A robotic mower's vision computer gives off 5 W inside a sealed plastic chassis. We need a part that carries this heat out through the chassis floor.

Datum: the centre of a 34 x 28 mm window in the ceiling of an outside bay, on the ceiling's lower face.
- The processor, 20 x 20 mm, faces down 8 mm above the datum. A thermal pad between it and your part is pressed to 0.8 mm.
- Four 3.5 mm screws enter the ceiling from below at (±56, ±17).
- A foam seal round the window needs a gap of 2 mm between ceiling and part.
- The bay gives ±64 mm lengthwise, and from -24 to +27 mm across. It is open below and on one side. The cutting deck rises to 24 mm under the ceiling.

Expect 40 °C air, wet clippings and hosing. We build 30,000 a year.

The heat must pass a small window and then spread to moving air. Die-cast A380 makes pad, plate and fins in one piece, and 30,000 a year pays for the die.

A 26 x 22 mm pad rises 9.2 mm from the plate: 2 mm of seal gap and 7.2 mm up to the thermal pad. It is hollow from below, with a 3 mm top, so that no thick lump cools late and turns porous.

The plate is 124 x 46 x 3 mm and reaches the four screws. Bosses 2 mm high round them set the seal's gap.

Ten fins hang below, five on each side of the hollow, 8 mm apart and 3.2 mm thick at the root. They end 21.8 mm under the ceiling, clear of the deck. Fins and plate offer about 0.02 m²; at 10 W/m²K, 5 W warms them by 25 K, to be tested. Draft of 2° lets the fins leave the die. Black paint helps them radiate and resists corrosion; the pad stays bare for contact.

The part in build123d (millimetres):

```python
"""Heat sink. Its base lies under z = 0, which is 2 mm below the brief's datum; its fins hang in the open air, and its pad reaches up to the computer."""

import math
from build123d import *

DRAFT, RIB_DRAFT = 1.0, 0.6
SCREW_HOLE = 3.9
SIDES = (1, -1)  # left, right
SINK_Z = 116
SINK_X = -145
SINK_Y = 93
SINK_SCREW = (56, 17)
COMPUTER_Z = 124
SINK_GASKET = 2
GAP_PAD = 0.8
Z = Vector(0, 0, 1)
CUT = Mode.SUBTRACT


def tan(degrees):
    return math.tan(math.radians(degrees))


def rectangle(x0, x1, y0, y1, radius=0):
    return [(x1, y0, radius), (x1, y1, radius), (x0, y1, radius), (x0, y0, radius)]


def inset_corners(corners, inset):
    points = [Vector(*c[:2]) for c in corners]
    hand = math.copysign(1, sum(a.cross(b).Z for a, b in zip(points, points[1:] + points[:1])))
    for k, corner in enumerate(corners):
        before, after = (points[k] - points[k - 1]).normalized(), (points[(k + 1) % len(points)] - points[k]).normalized()
        radius = corner[2] if len(corner) > 2 else 0
        radius = radius and max(radius - inset * hand * math.copysign(1, before.cross(after).Z), 0.4)
        yield points[k] + Z.cross(before + after) * (hand * inset / (1 + before.dot(after))), radius, before, after


def outline_edges(corners, z, inset):
    edges, ends = [], []
    for point, radius, before, after in inset_corners(corners, inset):
        point, leg = point + Z * z, radius * tan(before.get_angle(after) / 2)
        ends.append((point - before * leg, point + after * leg, before))
    for k, (start, end, way) in enumerate(ends):
        edges.append(Edge.make_line(ends[k - 1][1], start))
        if (end - start).length > 1e-6:
            edges.append(Edge.make_tangent_arc(start, way, end))
    return edges


def closed(faces):
    solid = Solid(Shell(faces))
    return solid if solid.volume > 0 else Solid(solid.wrapped.Reversed())


def side_face(a, b):
    """The flat or conical face between one edge of an outline and the same edge at the next level."""
    if a.geom_type == GeomType.LINE:
        return Face(Wire.make_polygon([a @ 0, a @ 1, b @ 1, b @ 0]))
    if Z.cross(a.arc_center - b.arc_center).length > 1e-7:
        return Face.make_surface_from_curves(a, b)
    return Face.revolve(Edge.make_line(a @ 0, b @ 0), math.degrees(a.length / a.radius), Axis(a.arc_center, (a % 0).cross(a % 1)))


def stack(corners, *levels):
    """A solid through one outline at several (height, inset) levels."""
    rows = [outline_edges(corners, z, inset) for z, inset in levels]
    return closed([Face(Wire(rows[0])), *(side_face(a, b) for lower, upper in zip(rows, rows[1:]) for a, b in zip(lower, upper)), Face(Wire(rows[-1]))])


def prism(corners, root, tip, draft=DRAFT, inset=0):
    """An outline raised from root to tip, narrowing by its draft."""
    return stack(corners, (root, inset), (tip, inset + abs(tip - root) * tan(draft)))


def turned(*profile):
    """A solid of revolution about Z from (radius, z) corners."""
    return Solid.revolve(Face(Wire.make_polygon([(r, 0, z) for r, z in profile])), 360, Axis.Z)


def post(x, y, root, tip, d, draft=RIB_DRAFT):
    """A round boss or core pin, d across at its root."""
    return Pos(x, y) * turned((0, root), (d / 2, root), (d / 2 - abs(tip - root) * tan(draft), tip), (0, tip))


def sink_screws():
    return [(SINK_X + i * SINK_SCREW[0], SINK_Y + j * SINK_SCREW[1]) for i in SIDES for j in SIDES]


def sink_plan():
    return rectangle(-SINK_SCREW[0] - 6, SINK_SCREW[0] + 6, -SINK_SCREW[1] - 6, SINK_SCREW[1] + 6, 3)


with BuildPart() as sink:
    add(prism(sink_plan(), 0, -3, 2))
    add(prism(rectangle(-13, 13, -11, 11, 3), 0, COMPUTER_Z - GAP_PAD - SINK_Z + SINK_GASKET, 3))
    add([post(x - SINK_X, y - SINK_Y, 0, SINK_GASKET, 8, 3) for x, y in sink_screws()])
    add([prism(rectangle(8 * k - 1.6, 8 * k + 1.6, -22, 22, 1.2), -2, -19.8, 2) for k in range(-6, 7) if abs(k) > 1])
    add(prism(rectangle(-9.5, 9.5, -7.5, 7.5, 2), -4, COMPUTER_Z - GAP_PAD - SINK_Z - 1, 4), mode=CUT)
    add([post(x - SINK_X, y - SINK_Y, -3.5, SINK_GASKET + 0.2, SCREW_HOLE + 0.6, 3) for x, y in sink_screws()], mode=CUT)

result = sink.part
```
